An underwater vehicle's clear hull lies between two upright side frames. This piece ties the frames together over the hull near the bow, and carries the after ends of two hoops that guard the nose. One is needed a year.

Datum: midway between the frames, level with their top edges.
- Frames: top edges 8 mm wide, centred 116 mm to each side, with M4 threads 18 mm ahead and 18 mm behind.
- Hoops: they butt against this piece 28 mm ahead. Each is joined by a plate lying on top, with two M4 screws driven from above at 95 and 105 mm from the middle, 18 mm ahead.
- Hull roof: 5 mm below. Nobody can reach underneath once the hull is in.
- Two sponge pads, 36 × 24 mm, are glued underneath, 64 mm to each side.
- Loads: 60 N along its length when the vehicle is lifted by one thruster; under water, where the hull floats up, about 40 N upward through the two pads.
- Chlorinated pool water.

This is a flat tie, so I cut it from 5052-H32 sheet by laser, with no bends and no tooling. It is 240 mm long, to the frames' outer faces, and 56 mm wide, so its front edge meets the hoops.

The joint screws need threads that stay put where no spanner reaches. Four 5.4 mm holes take M4 self-clinching nuts, pressed in from below. Their heads are 2 mm high, which leaves 3 mm to the hull. The four frame screws get 4.5 mm clearance holes.

Strength does not set the 3 mm thickness: the pads bend the strap with 20 N × 52 mm, or about 12 MPa, and the pull adds about 0.5 MPa. The sheet needs enough body to hold the clinched nuts and lie flat over the squeezed pads. A 5 mm hole and an 18 × 3 mm slot near the ends are spare fixing points. The corners are rounded by 2 mm for the hands.

CAD program (CadQuery, mm):

```python
"""Front strap."""

import cadquery as cq

CLEAR = {2.2: 2.4, 3: 3.4, 4: 4.5, 5: 5.5}
CLINCH_HOLE = 5.4
WIDTH = 240
SHEET = 3
FRAME_T = 8
FRAME_X = (WIDTH - FRAME_T) / 2
STRAP_W, STRAP_PITCH, STRAP_CORNER = 56, 36, 2
SPARE_D = 5
FRONT_SPARE = (-97, -2)
SPARE_SLOT, SPARE_SLOT_L, SPARE_SLOT_W = (99, -3), 18, 3
BAND_X = 100
LINK_ACROSS = 10
LINK_ALONG = 20
SIDES = (-1, 1)

LINK_HOLES = [(s * BAND_X + i * LINK_ACROSS / 2, (STRAP_W - LINK_ALONG) / 2) for s in SIDES for i in SIDES]


strap = (
    cq.Workplane("XY")
    .box(WIDTH, STRAP_W, SHEET, centered=(True, True, False))
    .edges("|Z")
    .fillet(STRAP_CORNER)
    .faces(">Z")
    .workplane(origin=(0, 0, SHEET))
    .rarray(2 * FRAME_X, STRAP_PITCH, 2, 2)
    .hole(CLEAR[4])
    .pushPoints(LINK_HOLES)
    .hole(CLINCH_HOLE)
    .pushPoints([FRONT_SPARE])
    .hole(SPARE_D)
    .pushPoints([SPARE_SLOT])
    .slot2D(SPARE_SLOT_L, SPARE_SLOT_W, 90)
    .cutThruAll()
)

result = strap
```
